Each gel in our sequencing cell is cast between two plates. This one is the outer plate, through which the user watches the run.

The gel is 316 mm wide, 190 high and 1 mm thick, level with the plate's lower edge. A spacer 12 mm wide is bonded along each side, and the casting stand takes a width of 340 mm. The comb that forms the wells rests 20 mm above the gel's top. Upper buffer stands 6 mm above the gel, against this plate.

Clamps press the sandwich at its two ends only, against a sponge gasket behind the inner plate, so both plates bow together. The gasket pushes with 0.3 N/mm, is squeezed 34% at the clamps and needs 25% midway. The cell may weigh 6.5 kg, and all but its four plates weighs about 2.75 kg.

It sees TBE buffer at 4 to 50 °C, detergent and ethanol, and is handled bare-handed. We need 600 a year.

Stiffness and weight pull the thickness in opposite directions. I choose 4 mm. Plates of 3 mm have (3/4)³ = 42% of the stiffness, and the gasket's squeeze midway, 27% by estimate, would fall below 25%. Four plates of 6 mm weigh about 4.1 kg and would bring the cell to about 6.9 kg, over its limit.

The material is soda-lime float glass. It is flat and clear, and stands buffer, detergent and the ethanol that would craze acrylic. It is cut from stock sheet and its edges are ground.

The width is 340 mm, for the casting stand: 316 mm of gel and two 12 mm spacers. The height is 190 + 20 = 210 mm, which brings the upper edge level with the comb's rest and 14 mm above the buffer.

The outline is a plain rectangle, since buffer must not pass on this side. Its corners have a 1 mm radius, so they are less sharp to the hand and chip less easily.

CAD program (CadQuery, mm):

```python
"""Plain glass."""

import cadquery as cq

GEL_W = 316
GEL_H = 190
SPACER_W, GLASS_T = 12, 4
GLASS_W = GEL_W + 2 * SPACER_W
NOTCH_H = 20
GLASS_H = GEL_H + NOTCH_H

result = (
    cq.Workplane("XY")
    .box(GLASS_W, GLASS_H, GLASS_T, centered=(True, False, False))
    .edges("|Z")
    .fillet(1)
)
```
